At the back of an indoor delivery robot, 2,000 of which are built a year, a cover closes the base round the battery and must slide off rearward while the cabinet, its underside at z = 267, stays on its posts. With the origin on the floor between the drive wheels (y rearward, z up, mm), M4 screws hold it on standoffs topping out at (±202, 20, 254) and (±116, 212, 254), which are themselves screwed down from below and leave with it, and under a plate at (±226, 12, 93), and M3 screws in that plate's edge at (±111, 267, 96), facing 25° outward; its front edge tucks behind a 1.3 mm lip that ends at y = −5. It must clear 20 mm posts at (±180, 126) and a cable loom 58 wide at y = 258, leave a rear opening 190 wide from the bottom up to z = 226, and stay within 489 wide and y = 300.

The cover has to leave rearward past things that stay put, which decides its top: a cut-out, open to the front, runs back round both posts and narrows to a slot for the loom. What remains is a rim that carries the screw wells.

I mould it in ABS, 3 mm thick, with walls drafted 0.6° and a rounded bevel up to z = 262. The cavity lifts off the top; slides form the open front and the rear opening, whose upright edges would otherwise shut along the pull.

The rear opening cuts the skirt in two and leaves its ends free. A countersunk M3 screw beside each edge ties them to the plate. Under the plate, lugs with 5.2 mm holes let the long moulding shrink without straining its M4 screws. The core can't draw down past these lugs, so the front slides reach 32 mm in over them, and draw slightly inward to free the wall. The M3 holes lie 25° off the rear slide's draw, so they are drilled and countersunk after moulding.

At the front, the last 6 mm of wall step in behind the neighbour's lip with 0.4 mm of play, so the seam stays closed to view.

The model, in CadQuery:

```python
"""Base rear cover."""

import math
import cadquery as cq

SIDES = (1, -1)
HALF_W, FRONT_Y, FRONT_R, CORNER_R = 240, -289, 1300, 86
BACK_Y, BACK_R = 68, 222  # where the round back begins, and its radius
WALL = 3
CORNER_X, BACK_X = HALF_W - CORNER_R, HALF_W - BACK_R
CORNER_Y = FRONT_Y + FRONT_R - math.sqrt((FRONT_R - CORNER_R) ** 2 - CORNER_X**2)
BOW = math.asin(CORNER_X / (FRONT_R - CORNER_R))
SKIRT_Z = 48
STEP_EDGE_Z = 245
STEP_Z = 262
BASE_OUT, BASE_DRAFT, BASE_BEVEL = 1.5, 0.6, 22
BASE_SEAM_Y = -5
SEAM_LAP, SEAM_LIP, SEAM_PLAY = 6, 1.3, 0.4  # the rear cover's edge runs in behind the front cover's
SKIRT_SCREW_X, SKIRT_SCREW_FROM_SEAM, SKIRT_LUG_X, SKIRT_LUG_L = 226, 17, 220, 18  # a lug on each side of the seam is screwed under the chassis
EAR_ANGLE = 25
BACK_SCREWS = [(202, 20), (116, 212)]
HATCH_HALF_W, HATCH_TOP = 95, 226  # opening for battery and dock contacts
SEAM = 0.5
CHASSIS_Z = 93
CHASSIS_TOP = 99
POSTS = [(70, -68), (180, 126)]
POST_D = 20
LOOM_Y = 258
LOOM_SLOT = (58, 24)
WIDE_HOLE_D = 5.2
STEP_STANDOFF_L = 155
SEAT_T = 2.5
STEP_SEAT = CHASSIS_TOP + STEP_STANDOFF_L


def sind(angle):
    return math.sin(math.radians(angle))


def cosd(angle):
    return math.cos(math.radians(angle))


def tand(angle):
    return math.tan(math.radians(angle))


def mirrored(points):
    """Points on the +x side, then their twins on the -x side."""
    return [(side * x, y) for side in SIDES for x, y in points]


def block(x, y, z):
    """A box between pairs of coordinates."""
    return cq.Workplane("XY", origin=(x[0], y[0], z[0])).box(x[1] - x[0], y[1] - y[0], z[1] - z[0], centered=False)


def peg(at, way, d, length, draft=0.0):
    """A round boss, well or pin from its tip, which widens by draft."""
    if draft:
        return cq.Solid.makeCone(d / 2, d / 2 + length * tand(draft), length, cq.Vector(at), cq.Vector(way))
    return cq.Solid.makeCylinder(d / 2, length, cq.Vector(at), cq.Vector(way))


def countersink(at, way, d):
    """Seat for a countersunk screw to ISO 10642, which lies flush at the place."""
    rim = 2.24 * d
    return cq.Solid.makeCone(d / 2, rim / 2 + 1, (rim - d) / 2 + 1, at - way * ((rim - d) / 2), way)


def plan(z, inset=0.0):
    """The body's outline at a height, set in all round."""
    r, w, half = CORNER_R - inset, HALF_W - inset, (BOW + math.pi / 2) / 2

    def front(side, a):
        return (side * (CORNER_X + r * math.sin(a)), CORNER_Y - r * math.cos(a))

    def back(side, a):
        return (side * (BACK_X + (BACK_R - inset) * cosd(a)), BACK_Y + (BACK_R - inset) * sind(a))

    return (
        cq.Workplane("XY", origin=(0, 0, z))
        .moveTo(*front(-1, BOW))
        .threePointArc((0, FRONT_Y + inset), front(1, BOW))
        .threePointArc(front(1, half), (w, CORNER_Y))
        .lineTo(*back(1, 0))
        .threePointArc(back(1, 45), back(1, 90))
        .lineTo(*back(-1, 90))
        .threePointArc(back(-1, 45), back(-1, 0))
        .lineTo(-w, CORNER_Y)
        .threePointArc(front(-1, half), front(-1, BOW))
        .close()
        .val()
    )


def base_inset(z):
    return -BASE_OUT + (z - SKIRT_Z) * tand(BASE_DRAFT)


def base_body(edge, top, wall):
    """The base's drafted wall, bevelled in to a flat top."""
    low, e, t = SKIRT_Z - 10 - wall, edge - wall * 0.55, top - wall
    levels = [(low, base_inset(low) + wall), (e, base_inset(e) + wall), (t, BASE_BEVEL + wall * 0.3)]
    body = cq.Workplane(obj=cq.Solid.makeLoft([plan(*level) for level in levels], True))
    for z, radius in [(t, 24 - wall), (e, 5 - wall)]:
        body = (
            body.edges()
            .filter(lambda edge: all(abs(edge.positionAt(u).z - z) < 0.01 for u in (0, 0.5, 1)))
            .fillet(radius)
        )
    return body


def skirt_screws():
    """Behind the seam."""
    return mirrored([(SKIRT_SCREW_X, BASE_SEAM_Y + SKIRT_SCREW_FROM_SEAM)])


def skirt_lugs():
    x = (SKIRT_LUG_X + HALF_W + 10) / 2
    return (
        cq.Workplane("XY", origin=(0, 0, CHASSIS_Z - WALL))
        .pushPoints(mirrored([(x, BASE_SEAM_Y + SKIRT_SCREW_FROM_SEAM)]))
        .rect(HALF_W + 10 - SKIRT_LUG_X, SKIRT_LUG_L)
        .extrude(WALL)
    )


def base_rear_skin():
    lap = block((-300, 300), (-400, BASE_SEAM_Y + SEAM / 2), (0, 300)).cut(
        base_body(STEP_EDGE_Z, STEP_Z, SEAM_LIP + SEAM_PLAY)
    )
    skin = base_body(STEP_EDGE_Z, STEP_Z, 0).cut(lap)
    for x, y in mirrored(BACK_SCREWS):
        skin = skin.cut(peg((x, y, STEP_SEAT + SEAT_T), (0, 0, 1), 8, 70, 1.5))
    return skin


def base_rear_room():
    room = base_body(STEP_EDGE_Z, STEP_Z, WALL).cut(skirt_lugs())
    for x, y in mirrored(BACK_SCREWS):
        room = room.cut(peg((x, y, STEP_SEAT), (0, 0, 1), 13, 8, 2))
    return room


def back_hatch():
    """The opening in the back, seen from behind; it narrows upward, for draft."""
    w, top = HATCH_HALF_W, HATCH_TOP
    low_w = w + top * tand(1)
    return (
        cq.Workplane("XZ", origin=(0, 200, 0))
        .polyline([(-low_w, 0), (low_w, 0), (w, top), (-w, top)])
        .close()
        .extrude(-200)
        .edges("|Y and >Z")
        .fillet(12)
    )


def top_opening():
    """The top is open to the front, so that the cover slides off past posts and loom with the cabinet in place."""
    x, y = POSTS[1][0] + POST_D / 2 + 2, POSTS[1][1] + POST_D / 2 + 2
    half = [(x, -40), (x, y), (LOOM_SLOT[0] / 2 + 30, 200), (LOOM_SLOT[0] / 2, LOOM_Y + 7)]
    opening = (
        cq.Workplane("XY", origin=(0, 0, STEP_Z - 8))
        .polyline([*half, *[(-u, v) for u, v in half[::-1]]])
        .close()
        .extrude(12)
    )
    for (_, v), radius in zip(half[1:], (10, 30, 8)):
        opening = opening.edges("|Z").filter(lambda edge: abs(edge.Center().y - v) < 0.01).fillet(radius)
    return opening


def ear_screws():
    """The place of each on the rear cover's face, and its way out."""
    z = (CHASSIS_Z + CHASSIS_TOP) / 2
    ways = [cq.Vector(side * sind(EAR_ANGLE), cosd(EAR_ANGLE), 0) for side in SIDES]
    return [(cq.Vector(side * BACK_X, BACK_Y, z) + way * (BACK_R - base_inset(z)), way) for side, way in zip(SIDES, ways)]


screw_holes = (
    cq.Workplane("XY", origin=(0, 0, STEP_SEAT - 6)).pushPoints(mirrored(BACK_SCREWS)).circle(4.5 / 2).extrude(12)
)
skirt_holes = (
    cq.Workplane("XY", origin=(0, 0, CHASSIS_Z)).pushPoints(skirt_screws()).circle(WIDE_HOLE_D / 2).extrude(-(WALL + 1))
)

cover = (
    base_rear_skin()
    .cut(base_rear_room())
    .cut(block((-400, 400), (-400, 400), (-50, SKIRT_Z)))
    .cut(block((-400, 400), (-400, BASE_SEAM_Y - SEAM_LAP), (-50, 400)))
    .cut(back_hatch())
    .cut(screw_holes)
    .cut(skirt_holes)
    .cut(top_opening())
)
for at, way in ear_screws():
    cover = cover.cut(peg(at, way * -1, 3.4, WALL + 1)).cut(countersink(at, way, 3))

result = cover
```
